Two of these, 400 a year, form the legs of a fork that holds a drive wheel under a steered deck, and the wheel must leave downward with its axle. From the wheel's axis, the deck's underside is 185 mm up, with M10 screws 50 and 100 mm and 10 mm dowels 75 mm either side of centre; the axle brings a 159.9 mm spigot and a 216 mm flange 12 mm thick, with eight M10 on 194 mm, every 30° from 15° below the horizontal over the top; cross members join the inner face 123.5 mm either side and 159 mm up, by two M10 28 mm apart and an 8 mm dowel between. Each leg takes 19.6 kN upward, 7.4 kN fore and aft and up to 2,060 N m about the axis on wet floors, and must pass a 67 × 22 mm plug under the deck.

Because the wheel pushes up, the axle needs no support from below. The seat is therefore a 160 mm saddle, open below, and the load holds the axle in it. A 218 mm pocket, 10 mm deep, takes the flange and leaves 9 mm of plate round the spigot. Bearing pressure is 19.6 kN/(160 × 9) = 14 N/mm².

I laser-cut the outline from 19.05 mm S355, which leaves 4.5 mm of steel each side of the M10 threads in the top edge. Top edge, pocket and saddle are milled in one set-up, so the axle lies parallel to the deck.

A notch 70 mm wide and 35 mm deep passes the plug. Between notch and saddle 70 mm of height remains. Taken as 9 mm thick and held at the outer deck screws, it sees 9.8 kN × 100 mm over 7,400 mm³ = 132 N/mm², well below yield. The flange's eight M10 pass the torque by clamping: 2,060/0.097/8 = 2.7 kN of friction at each.

The model, in CadQuery:

```python
"""Side plate."""

import math
import cadquery as cq

EDGE = 0.5
PITCH = {3: 0.5, 4: 0.7, 5: 0.8, 6: 1, 8: 1.25, 10: 1.5, 12: 1.75}
CLEARANCE = {3: 3.4, 5: 5.5, 6: 6.6, 8: 9, 10: 11, 12: 13.5}
WHEEL_D = 280
AXLE_Z = WHEEL_D / 2
DECK_Z = 325
DECK_SCREWS_Y = (-100, -50, 50, 100)
DECK_DOWELS_Y = (-75, 75)
PLATE_T = 19.05
PLATE_HALF = 133
PLATE_KNEE = -18
PLATE_TOE = (115, -42)
PLATE_TOP = DECK_Z - AXLE_Z
NOTCH_W, NOTCH_H, NOTCH_R = 70, 35, 12  # the cables pass with their plugs on
POCKET_D, POCKET_DEPTH, PLATE_BORE = 218, 10, 160  # a saddle, open below: the wheel drops out with its axle and motor
FLANGE_PCD, FLANGE_SCREWS, FLANGE_STEP = 194, 8, 30  # M10, over the axis and beside it
PLATE_THREAD, PLATE_DOWEL, PLATE_DOWEL_DEPTH = 23, 10, 18
CROSS_H = 50.8
CROSS_T = 19.05
CROSS_TOP = PLATE_TOP - 0.5
CROSS_SCREWS = 28
CROSS_DOWEL, CROSS_DOWEL_DEPTH = 8, 13
CROSS_Y, CROSS_Z = PLATE_HALF - CROSS_T / 2, CROSS_TOP - CROSS_H / 2


def polar(r, angle, centre=(0, 0)):
    return (centre[0] + r * math.cos(math.radians(angle)), centre[1] + r * math.sin(math.radians(angle)))


FLANGE_HOLES = [polar(FLANGE_PCD / 2, 90 + (k - (FLANGE_SCREWS - 1) / 2) * FLANGE_STEP) for k in range(FLANGE_SCREWS)]
CROSS_HOLES = [(side * CROSS_Y, CROSS_Z + up * CROSS_SCREWS / 2) for side in (-1, 1) for up in (-1, 1)]
CROSS_DOWELS = [(side * CROSS_Y, CROSS_Z) for side in (-1, 1)]


def drill_depth(size, thread):
    return thread + 3 * PITCH[size]


def tap_drill(size):
    return round(size - PITCH[size] + 0.01, 1)


def bores(workplane, places, contour, way=-1):
    """Tools for holes that enter at the workplane and run along way; contour is (diameter, depth) from the mouth inward."""
    profile = [(0, 0), *[(d / 2, way * depth) for d, depth in contour]]
    tool = cq.Workplane("XZ").polyline(profile).close().revolve(360, (0, 0, 0), (0, 1, 0)).val()
    return workplane.pushPoints(places).eachpoint(lambda loc: tool.moved(loc), True)


def blind(d, depth, drill, deep):
    return [(d, 0), (d, depth), (drill, depth), (drill, deep), (0, deep + 0.18 * drill)]


def tapped(size, thread):
    return blind(size, thread, tap_drill(size), drill_depth(size, thread))


def dowelled(d, depth):
    return blind(d, depth, d - 0.2, depth + 1.5)


def jig_reamed(d, depth):
    return led_in([(d, 0), (d, depth), (0, depth + 0.3 * d)])


def led_in(contour, lead=EDGE):
    (d, _), *rest = contour
    return [(d + 2 * lead, 0), (d, lead), *rest]


side = [PLATE_TOE, (PLATE_HALF, PLATE_KNEE), (PLATE_HALF, PLATE_TOP)]
notch = (
    cq.Workplane("XY", origin=(0, PLATE_TOP, 0))
    .rect(NOTCH_W, 2 * NOTCH_H)
    .extrude(PLATE_T)
    .edges("|Z")
    .fillet(NOTCH_R)
)

plate = (
    cq.Workplane("XY")
    .polyline([*side, *[(-x, y) for x, y in side[::-1]]])
    .close()
    .extrude(PLATE_T)
    .pushPoints([(0, -PLATE_BORE / 2)])
    .slot2D(2 * PLATE_BORE, PLATE_BORE, 90)
    .cutBlind(PLATE_T)
    .cut(notch)
    .pushPoints([(0, -POCKET_D / 2)])
    .slot2D(2 * POCKET_D, POCKET_D, 90)
    .cutBlind(POCKET_DEPTH)
)

# the bore's edge on the pocket floor
plate = plate.edges(
    cq.selectors.BoxSelector(
        (-PLATE_BORE / 2 - EDGE, PLATE_TOE[1] - EDGE, POCKET_DEPTH - EDGE / 2),
        (PLATE_BORE / 2 + EDGE, PLATE_BORE / 2 + EDGE, POCKET_DEPTH + EDGE / 2),
        boundingbox=True,
    )
).chamfer(EDGE)

inner = cq.Workplane("XY")
top = cq.Workplane(cq.Plane((0, PLATE_TOP, PLATE_T / 2), (1, 0, 0), (0, 1, 0)))

plate = (
    plate.cut(inner.pushPoints(FLANGE_HOLES + CROSS_HOLES).circle(CLEARANCE[10] / 2).extrude(PLATE_T))
    .cut(bores(inner, CROSS_DOWELS, led_in(dowelled(CROSS_DOWEL, CROSS_DOWEL_DEPTH)), way=1))
    .cut(bores(top, [(y, 0) for y in DECK_SCREWS_Y], tapped(10, PLATE_THREAD)))
    .cut(bores(top, [(y, 0) for y in DECK_DOWELS_Y], jig_reamed(PLATE_DOWEL, PLATE_DOWEL_DEPTH)))
)

result = plate
```
